Front member of a telescoping rack rail that carries 75 N. Datum: x back from the front post, y inward from the rail's outer face, z from mid-height; mm.

- Post: two pegs with 3.5 tails at y 8.5, z ±15.875; an 8.2 press-in nut between them.
- Latch: upright 4 pin at x 11, y 12, 40 under its head. Its hook, 21 high, swings through the outer face at x 14 to 24. A 1 mm spring leg bears at x 7.7, z 3.2.
- A tie 37.6 high sits inside at x 21 to 38.
- Extension, 37.2 high, slides inside; its front end travels from x 158 to 398. Vertical play: 0.05 a side.
- Inner rail: steps at z ±14.75 ride on this part; brims at y 16.3 to 17.3 reach z ±17.9.
- Guide: 2.5 rivets at x 543 and 606, z ±8.7.
- Ends at x 613; height 43.66 at most.
- Sideways airflow, x 40 to 420.
- 50,000 a year, indoors.

One piece has to be post bracket, slide and telescope tube, so I fold it from 1.2 mm galvanised DX51D: a lipped channel 40 high and 20 deep. At 50,000 a year a progressive die pays, with the end plate and flanges finished on a brake.

The lips end at z ±15, which leaves the inner rail's steps 0.25 mm, and they cover its brims by 2.9 mm. At the mouth their ends flare inward by 12° to lead the brims in.

The flanges clear the extension by 0.2 mm a side. Dimples 0.15 high at x 404 and 607, the ends of the shortest overlap, bring that down to 0.05.

The end plate is 43 high. Relief slots part it from the pivot flanges, and a window with a side notch takes the hook and the spring leg. Fourteen diamonds with triangles between them pass the air and leave struts 2.8 mm wide, while the web's edges stay unbroken to carry bending.

The part in CadQuery (millimetres):

```python
"""Outer rail."""

from math import cos, radians, sin, tan
import cadquery as cq

T = 1.2  # sheet
R = 1.2  # inside radius of its bends
BEND = R + T
CORNER = 0.8  # of punched outlines
RELIEF = 1.4  # slots beside bends
PLAY = 0.25  # a side, between pieces that slide
TRAVEL = 240  # of the extension
RIVET_HOLE = 2.6
RACK_HOLES, RACK_OPENING, PEG_PITCH, PEG_Y = 465.1, 450, 31.75, 8.5
POST_EDGE = PEG_Y + (RACK_HOLES - RACK_OPENING) / 2
FLOAT = 1
HEIGHT, DEPTH, LIP = 40, 20, 5
FLANGE_START, OUTER_END = 27, 613
FLARE_X, FLARE, FLARE_ANGLE, FUNNEL = 25, 5, 12, 1.5  # the lips' ends turn inward and apart, to lead the brims in
VENT_START, VENT_PITCH, VENTS = 44.5, 28.4, 14
VENT_HALF = 12.2  # half the diagonal of a diamond
GUIDE_COLUMNS = (543, 606)
GUIDE_RIVETS = [(x, z) for x in GUIDE_COLUMNS for z in (-8.7, 8.7)]
PEGS = [(PEG_Y, -PEG_PITCH / 2), (PEG_Y, PEG_PITCH / 2)]
PEG_HOLE = 3.6
NUT_HOLE = 8.1
PLATE_HEIGHT, PLATE_DEPTH = 43, POST_EDGE + PLAY - FLOAT  # its edge backs the inner rail
HEAD_START, HEAD_FLANGE = 4.2, 8
PIVOT_X, PIVOT_Y = PIVOT = (11, 12)
PIN_HOLE = 4.2
BOSS = 4.5  # radius of the metal round the pin
WIRE = 1
COIL_R = 2.8
SPRING_FOOT = (PIVOT_X - COIL_R, -0.5, 3.2)  # tip of the leg that lies in a notch of the head, above the rack screw
HOOK_HALF = 10.5
WINDOW_START = 10
WINDOW_END = 24.5
EXT_START = 158
DIMPLE_L, DIMPLE_W, DIMPLE_R, DIMPLE_H, DIMPLE_Y, DIMPLE_INSET = 3, 1.5, 0.6, 0.15, 11.5, 6
DIMPLES = (EXT_START + TRAVEL + DIMPLE_INSET, OUTER_END - DIMPLE_INSET)


def both_sides(half):
    """An outline that is symmetric about mid-height, from its upper half."""
    return half + [(p[0], -p[1], *p[2:]) for p in reversed(half)]


def rounded(outline, points):
    """Draws an outline with round corners on the workplane; a third number is a corner's own radius."""
    corners = [cq.Vector(*p[:2]) for p in points]
    for i, point in enumerate(points):
        corner, radius = corners[i], point[2] if len(point) > 2 else CORNER
        back = (corners[i - 1] - corner).normalized()
        on = (corners[(i + 1) % len(points)] - corner).normalized()
        half = back.getAngle(on) / 2
        reach = radius / tan(half)
        start, end = corner + back * reach, corner + on * reach
        outline = outline.lineTo(start.x, start.y) if i else outline.moveTo(start.x, start.y)
        if radius:
            middle = corner + (back + on).normalized() * (radius / sin(half) - radius)
            outline = outline.threePointArc(middle, end)
    return outline.close()


def bent(outline, points):
    """Draws the section of a bent strip on the workplane, from its middle line."""
    middle, left, right = [cq.Vector(*p) for p in points], [], []
    legs = [(b - a).normalized() for a, b in zip(middle, middle[1:])]
    for point, before, after in zip(middle, [cq.Vector()] + legs, legs + [cq.Vector()]):
        cross = before.cross(after).z
        aside = cq.Vector(0, 0, T / 2 / (1 + before.dot(after))).cross(before + after)
        turn = (cross > 0) - (cross < 0)
        left.append((point.x + aside.x, point.y + aside.y, abs(turn) * (R + T / 2) - turn * T / 2))
        right.append((point.x - aside.x, point.y - aside.y, abs(turn) * (R + T / 2) + turn * T / 2))
    return rounded(outline, left + right[::-1])


def web_plane(y):
    """Workplane with x along the rail and z up; it faces outward."""
    return cq.Workplane("XZ", origin=(0, y, 0))


def lattice(start, count):
    """Diamonds, and triangles above and below the crossings of the struts."""
    apex = VENT_PITCH / 2 - VENT_HALF
    diamond = rounded(
        web_plane(T), [(VENT_HALF, 0), (0, VENT_HALF), (-VENT_HALF, 0), (0, -VENT_HALF)]
    ).extrude(T)
    triangle = rounded(
        web_plane(T), [(0, apex), (VENT_HALF - apex, VENT_HALF), (apex - VENT_HALF, VENT_HALF)]
    ).extrude(T)
    vents = cq.Workplane("XY")
    for i in range(count):
        vents.add(diamond.translate((start + i * VENT_PITCH, 0, 0)))
    for turn in (0, 180):
        turned = triangle.rotate((0, 0, 0), (0, 1, 0), turn)
        for i in range(count - 1):
            vents.add(turned.translate((start + (i + 0.5) * VENT_PITCH, 0, 0)))
    return vents


def head(end, height, flange):
    """Side plate with its pivot flanges and the hook's window, and the end plate with the holes for pegs and nut."""
    lug, top, half = PIVOT_X + BOSS, PIVOT_Y + BOSS, HOOK_HALF + PLAY
    channel = bent(
        cq.Workplane("YZ", origin=(HEAD_START, 0, 0)),
        both_sides([(top, (height - T) / 2), (T / 2, (height - T) / 2)]),
    ).extrude(end - HEAD_START)
    profile = (
        rounded(
            cq.Workplane("XY"),
            [(HEAD_START, 0, 0), (end, 0, 0), (end, flange, 0), (lug + 3, flange, 2),
             (lug, top, 2), (HEAD_START, top, 2)],
        )
        .moveTo(*PIVOT)
        .circle(PIN_HOLE / 2)
        .extrude(height, both=True)
    )
    plate = (
        bent(cq.Workplane("XY"), [(T / 2, PLATE_DEPTH), (T / 2, T / 2), (HEAD_START, T / 2)])
        .extrude(PLATE_HEIGHT / 2, both=True)
        .edges("|X")
        .edges(">Y")
        .fillet(2)
    )
    reliefs = (
        web_plane(T)
        .pushPoints(both_sides([(HEAD_START - RELIEF / 2, height / 2)]))
        .slot2D(2 * BEND + RELIEF, RELIEF, 90)
        .extrude(T)
    )
    window = rounded(web_plane(T), both_sides([(WINDOW_START, half), (WINDOW_END, half)])).extrude(T)
    notch = (
        web_plane(T)
        .center(WINDOW_START, SPRING_FOOT[2])
        .rect(2 * (WINDOW_START - SPRING_FOOT[0]) + WIRE, RELIEF)
        .extrude(T)
        .edges("|Y")
        .fillet(WIRE / 2)
    )
    holes = (
        cq.Workplane("YZ")
        .pushPoints(PEGS)
        .circle(PEG_HOLE / 2)
        .pushPoints([(PEG_Y, 0)])
        .circle(NUT_HOLE / 2)
        .extrude(T)
    )
    return channel.intersect(profile).union(plate).cut(reliefs).cut(window).cut(notch).cut(holes)


def lip_ends():
    """The two tongues at the front of the lips."""
    y, low, high, knee = DEPTH - T / 2, HEIGHT / 2 - LIP, HEIGHT / 2 - BEND, FLARE_X - 0.5
    tip_x = FLARE_X - FLARE * cos(radians(FLARE_ANGLE))
    tip_y = y + FLARE * sin(radians(FLARE_ANGLE))
    strip = bent(cq.Workplane("XY"), [(FLANGE_START, y), (FLARE_X, y), (tip_x, tip_y)]).extrude(HEIGHT / 2)
    outline = rounded(
        web_plane(0),
        [(FLANGE_START, low, 0), (knee, low, 0), (tip_x - 0.5, low + FUNNEL), (tip_x - 0.5, high + FUNNEL),
         (knee, high, 0), (FLANGE_START, high, 0)]
        if False else
        [(FLANGE_START, low, 0), (knee, low, 0), (tip_x - 0.5, low + FUNNEL, 0), (tip_x - 0.5, high + FUNNEL, 0),
         (knee, high, 0), (FLANGE_START, high, 0)],
    ).extrude(-2 * DEPTH)
    tongue = strip.intersect(outline)
    return tongue.union(tongue.mirror("XY"))


side, lip = (HEIGHT - T) / 2, HEIGHT / 2 - LIP
part = (
    bent(
        cq.Workplane("YZ", origin=(FLANGE_START, 0, 0)),
        both_sides([(DEPTH - T / 2, lip), (DEPTH - T / 2, side), (T / 2, side)]),
    )
    .extrude(OUTER_END - FLANGE_START)
    .union(lip_ends())
    .union(head(FLANGE_START, HEIGHT, HEAD_FLANGE))
    .cut(lattice(VENT_START, VENTS))
    .cut(web_plane(T).pushPoints(GUIDE_RIVETS).circle(RIVET_HOLE / 2).extrude(T))
)

# dimples embossed into both flanges; their length and width are those of the flat tops
foot = (
    cq.Sketch()
    .rect(DIMPLE_L + 2 * DIMPLE_H, DIMPLE_W + 2 * DIMPLE_H)
    .vertices()
    .fillet(DIMPLE_R + DIMPLE_H)
)
dimple = (
    cq.Workplane("XY", origin=(0, DIMPLE_Y, -HEIGHT / 2))
    .placeSketch(foot)
    .extrude(DIMPLE_H, taper=45)
)
for x in DIMPLES:
    hollow = dimple.translate((x, 0, 0))
    bump = hollow.translate((0, 0, T))
    part = part.union(bump).union(bump.mirror("XY")).cut(hollow).cut(hollow.mirror("XY"))

result = part
```
